Ten 4 mm steel balls run in a row between two hollow steel raceways, one fixed and one sliding 120 mm. They need a keeper that spaces them and holds them during assembly, when the filled row is pushed in from one end. The raceways close round the balls to a radius of 2.03 mm. To one side of the row, about 2 to 3 mm from the balls' centres, their lips leave a gap of about 1.9 mm. The keeper rolls along with the balls, half as far as the slider. At full travel, 166 mm is left between the raceways' closed ends, and it mustn't be pinched there. The balls carry all the load. 80,000 a year, greased, at room temperature.

With the load on the balls, the keeper only has to be slippery, springy and cheap in numbers, so it is moulded in acetal. It is 164 mm long, which leaves 2 mm free at full travel and keeps it out of the stop. The balls sit 17.1 mm apart, as widely as that length allows with 5 mm at each end, because a long row resists tilting best.

The body is a 3.2 mm rod on the balls' own line. It is thinner than the balls, so they stand 0.4 mm proud above and below and touch the raceways while the rod doesn't. The cups cut the rod right through, so a spine 1.4 mm thick runs along one side, in the gap between the lips, and joins the pieces.

The other side is cut flat 0.95 mm from the axis. There each 4.1 mm cup has a mouth of 3.6 mm: a ball snaps in and stays, and the ball-ended pins of the mould can strip out the same way.

The model, in CadQuery:

```python
"""Outer cage."""

import cadquery as cq

OUTER_Y = 46
SHUT_Y = 337
OUTER_STROKE = 120
BALLS_A_ROW = 10
ROD_D, ROD_FLAT, SPINE, POCKET_D, POCKET_END = 3.2, 0.95, (3.4, 1.4), 4.1, 5
STAKE_L = 2.5
OUTER_SPARE = 2
OUTER_CAGE_L = SHUT_Y - OUTER_Y - OUTER_STROKE - 2 * STAKE_L - OUTER_SPARE


def pockets(length):
    pitch = (length - 2 * POCKET_END) / (BALLS_A_ROW - 1)
    return [POCKET_END + i * pitch for i in range(BALLS_A_ROW)]


length = OUTER_CAGE_L

rod = cq.Workplane("XZ").circle(ROD_D / 2).extrude(-length)
flat = (
    cq.Workplane("XY")
    .box(ROD_D, length, ROD_D, centered=(False, False, True))
    .translate((-ROD_FLAT - ROD_D, 0, 0))
)
spine = cq.Workplane("XY").box(SPINE[0], length, SPINE[1], centered=(False, False, True))

# x points away from the spine, so the spheres' seams fall in the open side
balls = (
    cq.Workplane(cq.Plane(origin=(0, 0, 0), xDir=(-1, 0, 0), normal=(0, 0, 1)))
    .pushPoints([(0, -y) for y in pockets(length)])
    .sphere(POCKET_D / 2)
)

result = rod.cut(flat).union(spine).cut(balls)
```
